We need the lower half of the enclosure behind an actuator, with the wall that holds its cable connector. Zero is its open front end, on the motor's axis; z is up, sizes in mm.

A mounting boss inside is 43 wide at two M3 side threads, at y 4, z -2.5. The flange in front of it ends at y -0.5. The motor, 42 square, fills y 11 to 58; its length varies by up to 0.5. A circuit board ends at y 75.6. Between it and your rear wall go four clinched standoffs on a 31 square, with shanks for 5.4 holes and 12 long to the wall's outer face. The connector on the axis has an 18 thread with a flat 8.3 above centre. The machine's surface is at z -22.5. A moulded hood laps over your sides and closes the top.

A hand may push the connector forward with 100 N. The enclosure is to be IP40: no wire of 1 mm may get in. 1,500 a year.

At this volume a bent tray needs no tool of its own. It is laser-cut from 1 mm 5052-H32, which takes a 1 mm inside bend, and the rear wall is folded before the sides.

Outside it is 45 mm wide, so the boss fits between the sides and the motor has 0.5 mm a side. The floor lies at z -22.3, just clear of the machine. The length of 87.6 mm puts the wall's outer face 12 mm behind the board.

The sides stop at z 2, under the hood; the wall rises to z 20, high enough for the upper standoffs. But their centres are only 4.5 mm from its top edge and 5.8 mm from its sides, where such standoffs want about 7 mm. So a fixture holds these edges while the standoffs are pressed in, or they would bulge. The standoffs pass a push on the connector to the board and what supports it, which is to be tested.

The connector's hole is 18.4 mm with a flat, so it can't turn. The side holes are slots 4.4 mm long, to follow the motor's length. The reliefs at the two folded corners leave openings of 2.5 mm, which would let in a 1 mm wire. So a bead of neutral-cure silicone fills each of them once the standoffs are in, and laps the sheet inside by 1.5 mm. The 0.2 mm slits beside the wall need none. The model shows the tray without these beads.

The model, in CadQuery:

```python
"""Cover base. A tray of sheet, with y = 0 at its open front. The rear wall carries standoffs, board and connector."""

import cadquery as cq

CLEARANCE = {2.5: 2.7, 3: 3.4, 4: 4.5}
WIDTH = 45
BODY_L = 300
HALF = WIDTH / 2
BLOCK_L = 16
PLATE_Y = BODY_L + BLOCK_L
PLATE_T = 10.5
PLATE_BOTTOM = -22.3
PLATE_L = 22
MOTOR_Y = PLATE_Y + PLATE_L
MOTOR_L = 47
MOTOR_SQUARE = 31
ENCODER_Y = MOTOR_Y + MOTOR_L
MOTOR_HOLES = [(sx * MOTOR_SQUARE / 2, sz * MOTOR_SQUARE / 2) for sz in (1, -1) for sx in (1, -1)]
FRONT_STANDOFF_L = 16
REAR_STANDOFF_SHANK = 5.4
REAR_STANDOFF_L = 12
BOARD_Y = ENCODER_Y + FRONT_STANDOFF_L
BOARD_T = 1.6
SEAM = 0.5  # with the slots at the side screws, it takes up the tolerance of the motor's length
BASE_Y = PLATE_Y + PLATE_T + SEAM
BASE_T, BASE_BEND_R = 1, 1
BASE_L = BOARD_Y + BOARD_T + REAR_STANDOFF_L - BASE_Y
BASE_SIDE_TOP = 2
BASE_WALL_TOP = 20
BASE_GAP = 0.2
BASE_RELIEF = 0.5  # the opening it leaves at each folded corner is filled with silicone
PANEL_PLAY = 0.4
COVER_SCREW_Y, COVER_SCREW_Z, COVER_M = 331, -2.5, 3
SIDE_SLOT_L = CLEARANCE[COVER_M] + 2 * SEAM
INLET_M = 18
INLET_FLAT = 8.3


def across(y):
    """The plane across the centreline at y: x to the right, z up, its normal forward."""
    return cq.Workplane("XZ", origin=(0, y, 0))


def side_slots():
    """The slots of the two side screws."""
    return (
        cq.Workplane("YZ")
        .center(COVER_SCREW_Y - BASE_Y, COVER_SCREW_Z)
        .slot2D(SIDE_SLOT_L, CLEARANCE[COVER_M])
        .extrude(WIDTH, both=True)
    )


def inlet_section(play=0):
    """The connector's thread, with the flat above that keeps it from turning."""
    return (
        cq.Sketch()
        .circle((INLET_M + play) / 2)
        .push([(0, INLET_FLAT + play / 2 + INLET_M / 2)])
        .rect(INLET_M, INLET_M, mode="s")
    )


bend = BASE_BEND_R + BASE_T
floor_l, floor_w = BASE_L - bend - BASE_RELIEF, WIDTH - 2 * (bend + BASE_RELIEF)
above = PLATE_BOTTOM + bend + BASE_RELIEF

channel = (
    across(floor_l)
    .moveTo(-HALF, BASE_SIDE_TOP)
    .vLineTo(PLATE_BOTTOM + bend)
    .tangentArcPoint((bend, -bend))
    .hLineTo(HALF - bend)
    .tangentArcPoint((bend, bend))
    .vLineTo(BASE_SIDE_TOP)
    .hLineTo(HALF - BASE_T)
    .vLineTo(PLATE_BOTTOM + bend)
    .tangentArcPoint((-BASE_BEND_R, -BASE_BEND_R))
    .hLineTo(bend - HALF)
    .tangentArcPoint((-BASE_BEND_R, BASE_BEND_R))
    .vLineTo(BASE_SIDE_TOP)
    .close()
    .extrude(floor_l)
)
rear_bend = (
    cq.Workplane("YZ")
    .moveTo(floor_l, PLATE_BOTTOM)
    .hLineTo(BASE_L - bend)
    .tangentArcPoint((bend, bend))
    .vLineTo(above)
    .hLineTo(BASE_L - BASE_T)
    .vLineTo(PLATE_BOTTOM + bend)
    .tangentArcPoint((-BASE_BEND_R, -BASE_BEND_R))
    .hLineTo(floor_l)
    .close()
    .extrude(floor_w / 2, both=True)
)
# the sides reach back flush with the rear wall
sides = (
    cq.Workplane("XY", origin=(0, floor_l, above))
    .pushPoints([(side * (HALF - BASE_T / 2), 0) for side in (1, -1)])
    .box(BASE_T, BASE_L - floor_l, BASE_SIDE_TOP - above, centered=(True, False, False))
)
wall = (
    cq.Workplane("XY", origin=(0, BASE_L - BASE_T, above))
    .box(WIDTH - 2 * (BASE_T + BASE_GAP), BASE_T, BASE_WALL_TOP - above, centered=(True, False, False))
    .edges("|Y and >Z")
    .fillet(bend)
)
base = channel.union(rear_bend).union(sides).union(wall)
# a fixture holds the wall's edges while the standoffs are pressed into these holes
base = base.cut(across(BASE_L).pushPoints(MOTOR_HOLES).circle(REAR_STANDOFF_SHANK / 2).extrude(BASE_L - floor_l))
base = base.cut(across(BASE_L).placeSketch(inlet_section(PANEL_PLAY)).extrude(BASE_T))
base = base.cut(side_slots())

result = base
```
